Nine small gear drives in a toy robot share this first reduction wheel, so 900,000 are needed a year. It runs on a fixed 1.5 mm steel pin, between seats at z = -1.9 and 6.25 mm. An acetal single-start worm of module 0.5 and 5 mm pitch diameter crosses at z = 0, with its axis 7.5 mm from the pin; the wheel must turn once for 20 turns of it. The wheel then drives an acetal gear of module 0.5, whose profile is shifted by -0.35: in seven drives one with 33 teeth at a centre distance of 10.5 mm, between z = 3.1 and 6.1; in two drives one with 40 teeth at 12.25 mm, between 3.5 and 6.5. Its torque reaches 28 N mm, and its speed 300 rpm, greased.

The distances settle the teeth: 20 for the worm, and a pinion of 9 for both driven gears. Wheel and pinion are one moulding, so no joint has to carry the torque. Both mates are acetal, so I use PA6: unlike plastics wear each other less.

The wheel is 3.5 mm wide about z = 0. Its teeth are straight, so it leaves the mould without unscrewing. The price is that the worm touches it over a short patch only.

The pinion runs from there up to z = 6.1. Its profile is shifted by +0.35 to match the mates, which also thickens the roots that nine teeth would leave thin. At 28 N mm it pushes with 12.4 N. The 40-tooth gear overlaps it by 2.6 mm, so with a form factor of 0.3 the root sees about 32 MPa.

The bore is 1.6 mm. The mould parts at the step between the two gears, with a pin gate on the wheel's free face.

CAD program (CadQuery, mm):

```python
"""Worm wheel."""

import math
import cadquery as cq


def around(radius, degrees):
    return radius * math.cos(math.radians(degrees)), radius * math.sin(math.radians(degrees))


FINE = 0.5
PINION_TEETH = 9
WORM_WHEEL_TEETH = 20
SHIFT, BACKLASH = 0.35, 0.06
UPPER_LAYER = (3.1, 6.1)
PIN_D = 1.5


def toothed(plane, module, teeth, shift=0.0):
    """The outline of an involute gear of 20 degrees, with rounded roots and one tooth on +x."""
    pitch, pressure = module * teeth / 2, math.radians(20)
    base, tip, root = pitch * math.cos(pressure), pitch + module * (0.95 + shift), pitch - module * (1.25 - shift)

    def half_angle(radius):
        roll = math.acos(base / max(radius, base))
        thick = module * (math.pi / 2 + 2 * shift * math.tan(pressure)) - BACKLASH
        return math.degrees(thick / (2 * pitch) + math.tan(pressure) - pressure - math.tan(roll) + roll)

    def at(radius, way, tooth):
        return around(radius, 360 * tooth / teeth + way * half_angle(radius))

    foot = root + module / 4
    low = max(base, foot + 0.05)
    middle = (low + tip) / 2
    outline = plane.moveTo(*at(foot, -1, 0))
    for k in range(teeth):
        outline = (
            outline.lineTo(*at(low, -1, k))
            .threePointArc(at(middle, -1, k), at(tip, -1, k))
            .lineTo(*at(tip, 1, k))
            .threePointArc(at(middle, 1, k), at(low, 1, k))
            .lineTo(*at(foot, 1, k))
            .threePointArc(around(root, 360 * (k + 0.5) / teeth), at(foot, -1, k + 1))
        )
    return outline.close()


def teeth_between(z0, z1, module, teeth, shift=0.0):
    return toothed(cq.Workplane("XY", origin=(0, 0, z0)), module, teeth, shift).extrude(z1 - z0)


result = (
    teeth_between(-1.75, 1.75, FINE, WORM_WHEEL_TEETH)
    .union(teeth_between(1.75, UPPER_LAYER[1], FINE, PINION_TEETH, SHIFT))
    .cut(cq.Workplane("XY").circle(PIN_D / 2 + 0.05).extrude(10, both=True))
)
```
